Three guide rods of a small vertical lift need tying together at their upper ends. The plate that does this, 150 a year, also carries the parts above it. Datum: turret axis, on the rods' end faces.

1. The rods are 8 mm, tapped M4, at (38, 27), (38, -27) and (-30, 0).
2. Two 2.5 mm rods, which keep the lift nut from turning, are bonded in at (38, ±8).
3. A cover lies flat on top, inside radius 71.5 mm, with a 3 mm rounding in its inner corner. A 5 mm spring pin at (0, -28) keeps it from turning.
4. One central M6 screw, coming from above, clamps the cover and a hood's pivot post. Nothing may stick out below it.
5. A position switch hangs underneath by an M3 screw at (9.5, 14).
6. If that switch fails, the carriage strikes the underside beside the rods at (38, ±27) with up to 408 N.

The central M6 screw sets the thickness. With no room for a nut below, the thread must be in the plate, and 6 mm gives it one full diameter of engagement. Aluminium 6061-T6 takes the thread well and keeps the turret's top light.

The outline is a plain laser-cut disc of 68 mm radius, 3.5 mm clear of the cover's wall. Its top edge ends 0.6 mm short of the rounding in the cover's corner, so the cover still lies flat. The small holes are then drilled, countersunk and tapped in a jig.

The cover lies flat, so the three rod screws are countersunk. Their sinks take 2.35 mm and leave over 3.5 mm of metal beneath. The holes for the thin rods are 2.6 mm, which leaves 0.05 mm all round for adhesive.

A runaway carriage strikes right beside two of the rods, so the 408 N goes mostly into their screws and hardly bends the plate.

CAD program (FreeCAD, mm):

```python
"""Top plate."""

import FreeCAD as App
import Part
from FreeCAD import Vector

FLIP = App.Rotation(Vector(1, 0, 0), 180)
CLEAR = {2.5: 2.7, 3: 3.4, 4: 4.5, 5: 5.5, 6: 6.6}  # clearance holes
SINK = {3: 6.9, 4: 9.2, 5: 11.4}  # countersinks for ISO 10642
PLATE6 = 6
STOP_D = 5
TABLE_Z = 154
TOP_PLATE_R = 68
LIFT_Z = TABLE_Z + PLATE6
SCREW_X = 38
RODS = [(38, -27), (38, 27), (-30, 0)]
ROD_L = 159
CARRIAGE_X = (26, 64)
NUT_GUIDES = [(SCREW_X, -8), (SCREW_X, 8)]
GUIDE_SEAT = 2.6
SENSOR_Y = 14
LIFT_SENSOR = App.Placement(Vector(CARRIAGE_X[0] - 12.5, SENSOR_Y, LIFT_Z + ROD_L), FLIP)
COVER_PIN = (0, -28)  # keeps the cover from turning


def holes(points, d):
    """Round holes through the plate."""
    return [Part.makeCylinder(d / 2, PLATE6 + 2, Vector(x, y, -1)) for x, y in points]


def on(place, points):
    """Points of a placed piece, seen from above."""
    placed = [place.multVec(Vector(x, y, 0)) for x, y in points]
    return [(v.x, v.y) for v in placed]


def countersunk(points, d, z):
    """Holes for flush screws ISO 10642, from the face at z."""
    r = SINK[d] / 2  # also the depth of the 90 degree cone, down to its tip
    cones = [Part.makeCone(0, r, r, Vector(x, y, z - r)) for x, y in points]
    return holes(points, CLEAR[d]) + cones


plate = Part.makeCylinder(TOP_PLATE_R, PLATE6)
cutters = holes([(0, 0)], 6)
cutters += holes([COVER_PIN], STOP_D)
cutters += holes(NUT_GUIDES, GUIDE_SEAT)
cutters += holes(on(LIFT_SENSOR, [(-4, 0)]), 3)
cutters += countersunk(RODS, 4, PLATE6)
for cutter in cutters:
    plate = plate.cut(cutter)

result = plate
Part.show(result)
```
